- Top and two sides of the washable cover round a robot's pedestal in a kitchen.
- Datum: the robot's upright axis, at floor level.
- Flat front and rear panels close the cover. Their outline runs from 595 mm left to 280 mm right and is 480 high, with upper corners of radius 40. There are 756 mm between them, centred on the axis.
- The robot's round base, 398 across, rises through the top. A rubber trim seals the gap and needs about 4 mm all round.
- The base's connector box reaches 474 mm above the floor.
- The frame's floor plate is 20 mm thick. It reaches 260 mm to the right of the axis, and from panel to panel.
- The cover goes on and comes off with the robot standing. A closing piece on the rear panel can fill any opening left behind the robot. A bar of 3 mm sheet, welded under the opening's long edge, stiffens that edge and carries the piece.
- Splashed and wiped daily; people lean on it.
- Yearly need: 300.

A closed top could only go on over the arm, so this one has a way out to the rear. A 406 mm hole leaves the trim its 4 mm. From it a slot 414 mm wide runs back at 72° to the long side, and the hood, lifted clear of the floor plate, slides past the base from the front. On the right the opening takes in the whole rear corner, so the right wall ends 50 mm behind the axis.

Sheet of 304 stands the daily wiping. At 2 mm it leaves 478 mm inside, 4 mm over the connector box. The front end of the 3 mm bar passes over the box too; it leaves 1 mm there, and may rest on the box when someone leans on the cover.

Both sides and the top are one laser-cut blank of about 1,798 × 756 mm. Two rolled bends of 38 mm inside radius give the panels' 40 mm corners and leave no seam along the bends, where dirt would collect. Hole and slot are cut in the flat, before bending.

CAD program (OpenSCAD, mm):

```openscad
// Hood. The origin is at the foot of the left wall's outer face, midway between the panels, 595 left of the robot's axis; x points up, y to the front and z to the right.

$fn = 360;

SKIN = 2;
eps = 1;

PED_LEFT = -595;
PED_RIGHT = 280;
PED_DEPTH = 760;
PED_H = 480;
PED_R = 40;
PED_HOLE = 406;
PED_SLOT = 414;
SLOT_WAY = 72;
SLOT_SHORT = 120;
FLOOR_D = PED_DEPTH - 2 * SKIN;

HOOD_R = PED_R - SKIN;
HOOD_SIDE = PED_H - PED_R;
HOOD_TOP = PED_RIGHT - PED_LEFT - 2 * PED_R;

function polar(r, angle) = r * [cos(angle), sin(angle)];

// The area within bends of radius r, open towards the foot.
module section(r, foot = 0) {
    hull() {
        translate([foot, PED_R - r])
            square([HOOD_SIDE - foot, HOOD_TOP + 2 * r]);
        for (z = [PED_R, PED_R + HOOD_TOP])
            translate([HOOD_SIDE, z]) circle(r);
    }
}

// From the arm's axis to the rear right corner, seen from below.
module hood_slot() {
    along = polar(1, -SLOT_WAY);
    half = polar(PED_SLOT / 2, 90 - SLOT_WAY);
    knee = half + along * SLOT_SHORT;
    rear = along * PED_DEPTH - half;
    polygon([-half, half, knee, [999, knee.y], [999, rear.y], rear]);
}

difference() {
    rotate([90, 0, 0])
        linear_extrude(FLOOR_D, center = true)
            difference() {
                section(PED_R);
                section(HOOD_R, -eps);
            }

    // The arm's hole and its slot, which runs out through the right wall.
    translate([PED_H + eps, 0, -PED_LEFT])
        rotate([0, -90, 0])
            linear_extrude(PED_H + 2 * eps) {
                circle(d = PED_HOLE);
                hood_slot();
            }
}
```
